This part closes the assembly opening of a gear housing, 90 mm wide and 220 mm high, against oil that splashes and stands about 40 mm above the opening's lower edge, with no other pressure. It lies on a 0.45 mm gasket on a machined seat 129 mm wide, which is sunk 14 mm behind a mounting face that nothing may pass. From the opening's centre, the seat has M8 threads at 55 mm to either side, at heights of 0, ±60 and ±120 mm, and two more on the centre line at ±120 mm; their screw heads are 5.3 mm high. Two M16 x 1.5 oil ports are needed, one 58 mm above the centre and one 79 mm below it and 29 mm to the right, seen from outside. Each takes a plug whose head and sealing ring stand 4.5 mm high. The unit is washed down, and 3,000 are needed a year.

The depth of 14 mm decides the shape. I cast a plate of 126 x 258 x 11 mm in iron, which gives a stiff joint between the screws. At full thickness a screw head would end 0.45 + 11 + 5.3 = 16.8 mm above the seat, so it would stand past the mounting face. Spot faces 20 mm across leave 7 mm under the heads and bring them to 12.8 mm. The plugs get 24 mm seats on 8 mm of iron, which brings them to 13 mm and leaves about five turns of thread.

Sand casting suits a plain plate that draws one way: the sides have 2° of draft and the outer rim is rounded by 2 mm. The joint face is machined flat, and its rim and the spot faces are chamfered by 0.5 mm. The twelve screw holes are 9 mm.

The model, in build123d:

```python
"""Cover."""

from build123d import *

EDGE = 0.5  # the chamfer on machined edges that a hand meets
DRAFT = 1
SPOT_D = 24
PLUG_D = 16
COVER = (126, 258, 11)
COVER_CORNER = 9
COVER_FLANGE = 7
COVER_PLUG_SEAT = 8
SCALLOP_D = 20
COVER_SCREWS = [(u, 60 * k) for u in (-55, 0, 55) for k in range(-2, 3) if u or abs(k) == 2]
COVER_PLUGS = ((29, -79), (0, 58))  # drain and breather ports of the other mounting positions


def turned(profile, arc=360):
    """A body of revolution about z from (radius, height) corners."""
    with BuildPart() as body:
        with BuildSketch(Plane.XZ):
            Polygon(*profile, align=None)
        revolve(axis=Axis.Z, revolution_arc=arc)
    return body.part


def drafted(corners, radius, height, plane=Plane.XY, taper=DRAFT, edge=0):
    """A rounded outline, drawn up with draft; edge rounds its far rim."""
    with BuildPart() as body:
        with BuildSketch(plane) as outline:
            Polygon(*corners, align=None)
            fillet(outline.vertices(), radius)
        extrude(amount=height, dir=plane.z_dir, taper=taper)
        if edge:
            fillet(body.faces().sort_by(Axis(plane.origin, plane.z_dir))[-1].edges(), edge)
    return body.part


def rectangle(u0, u1, v0, v1):
    return [(u0, v0), (u1, v0), (u1, v1), (u0, v1)]


def corners(u, v):
    return rectangle(-u, u, -v, v)


def countersink(d):
    """The chamfer at the mouth of a hole that goes down from z = 0."""
    return turned([(0, EDGE), (d / 2 + 2 * EDGE, EDGE), (d / 2 - EDGE, -2 * EDGE), (0, -2 * EDGE)])


def cover_plate():
    return drafted(corners(COVER[0] / 2, COVER[1] / 2), COVER_CORNER, COVER[2], taper=2, edge=2)


with BuildPart() as cover:
    add(cover_plate())
    chamfer(cover.faces().sort_by(Axis.Z)[0].edges(), EDGE)
    with Locations(Plane.XY.offset(COVER[2])):
        for places, hole, spot, seat in ((COVER_SCREWS, 9, SCALLOP_D, COVER_FLANGE), (COVER_PLUGS, PLUG_D, SPOT_D, COVER_PLUG_SEAT)):
            with Locations(*places):
                CounterBoreHole(hole / 2, spot / 2, COVER[2] - seat)
                add(countersink(spot), mode=Mode.SUBTRACT)

result = cover.part
```
